A soft wiper closes each end of a small rail carriage, and this part stiffens it from within. It must also spread the force of two screws over the plastic cap behind. Datum: the middle plane, level with the carriage's top; z runs toward the rail.

The wiper is 26.2 wide, from z 0.5 to 10, and 0.9 thick. It needs about 0.6 of that thickness over this part, a rim of 0.5 round its outside, and a firm hold on it. The rail is 12 wide with its top at z 5 and 0.3 chamfers along its top edges; leave 0.9 to it for the lip. M1.6 screws with 2.8 heads sit at y ±6.5, z 2.9 and pull 125 N each. A 2 mm grease nozzle enters at y 0, z 2.5. Wire hooks in the cap at y ±12, z 7.25 must stay covered. Surroundings are greasy and damp at times. Quantity: 400,000 a year.

With 0.6 mm of the 0.9 mm kept for the wiper, 0.3 mm is left, which suits blanked DC01 strip. Phosphating gives the wiper a surface to bond to.

The outline is an arch 25.2 mm wide, from z 1.0 to 9.5. Its legs reach y ±12.6 and so cover the wire hooks. A 1.2 mm hole in each leg lets the moulded material in where it would peel first. A straight hole would not key it against peeling: the material ends flush with the plate's back, so only the bond would hold. Each hole is therefore countersunk from the cap's side to 1.6 mm across, 0.2 mm deep, so that the material hooks behind the steel. The plate must lie in the mould with its countersinks on that side, though its outline fits either way round.

The narrow places decide the details. The 2 mm grease hole leaves 0.5 mm to the edge, more than 1.5 thicknesses, so it can be pierced cleanly. Beside each 1.7 mm screw hole, a sharp inner corner would leave only 0.35 mm; a 1.2 mm radius there raises it to 0.48 mm, 1.6 thicknesses, and keeps the 0.9 mm to the rail. A 1.5 mm radius would leave 0.57 mm beside the screw hole, but would come within 0.83 mm of the rail's chamfers, 0.07 mm short of the gap asked. The other corners have 0.5 mm radii.

Under a bare head the plastic would see about 35 MPa. The plate spreads the 125 N over a wider area.

The part in build123d (millimetres):

```python
"""Seal plate."""

from build123d import *

HEIGHT = 10
RAIL_W = 12
RAIL_TOP = 5
OIL_D, OIL_Z = 2, 2.5  # oil port in each end
RECESS = 0.5
ROOT_R = 0.5
SEAL_W = 26.2
INSERT_T, INSERT_COVER, INSERT_GAP = 0.3, 0.5, 0.9  # the plate, the rim round it, its gap to the rail
INSERT_ROOT = 1.2  # the largest that keeps the gap to the rail's chamfers
INSERT_HOLE = 1.7
KEY_Y, KEY_Z, KEY_D = 9.8, 8.3, 1.2  # holes that key the seal to the plate's legs
KEY_SINK = 0.2  # their countersink on the cap's side, which the seal hooks into
INSERT_CORNERS = [(SEAL_W / 2 - INSERT_COVER, RECESS + INSERT_COVER, ROOT_R),  # (y, z, radius) of one half
                  (SEAL_W / 2 - INSERT_COVER, HEIGHT - INSERT_COVER, ROOT_R),
                  (RAIL_W / 2 + INSERT_GAP, HEIGHT - INSERT_COVER, ROOT_R),
                  (RAIL_W / 2 + INSERT_GAP, RAIL_TOP - INSERT_GAP, INSERT_ROOT)]
SCREW_Y = 6.5
SCREW_Z = 2.9
SCREWS = [(-SCREW_Y, SCREW_Z), (SCREW_Y, SCREW_Z)]


def end_holes(screw_hole):
    """The oil port and the two screw holes through a seal."""
    with BuildSketch() as holes:
        with Locations((0, OIL_Z)):
            Circle(OIL_D / 2)
        with Locations(*SCREWS):
            Circle(screw_hole / 2)
    return holes.sketch


with BuildPart() as plate:
    with BuildSketch(Plane.YZ) as blank:
        Polygon((0, RAIL_TOP - INSERT_GAP), (0, RECESS + INSERT_COVER), *[c[:2] for c in INSERT_CORNERS], align=None)
        for y, z, radius in INSERT_CORNERS:
            fillet(blank.vertices().sort_by_distance((y, z))[0], radius)
        with Locations((KEY_Y, KEY_Z)):
            Circle(KEY_D / 2, mode=Mode.SUBTRACT)
        mirror(about=Plane.YZ)
        add(end_holes(INSERT_HOLE), mode=Mode.SUBTRACT)
    extrude(amount=INSERT_T)
    for y in (-KEY_Y, KEY_Y):  # countersinks on the cap's side
        chamfer(plate.edges().group_by(Axis.X)[0].sort_by_distance((0, y, KEY_Z))[0], KEY_SINK)

result = plate.part
```
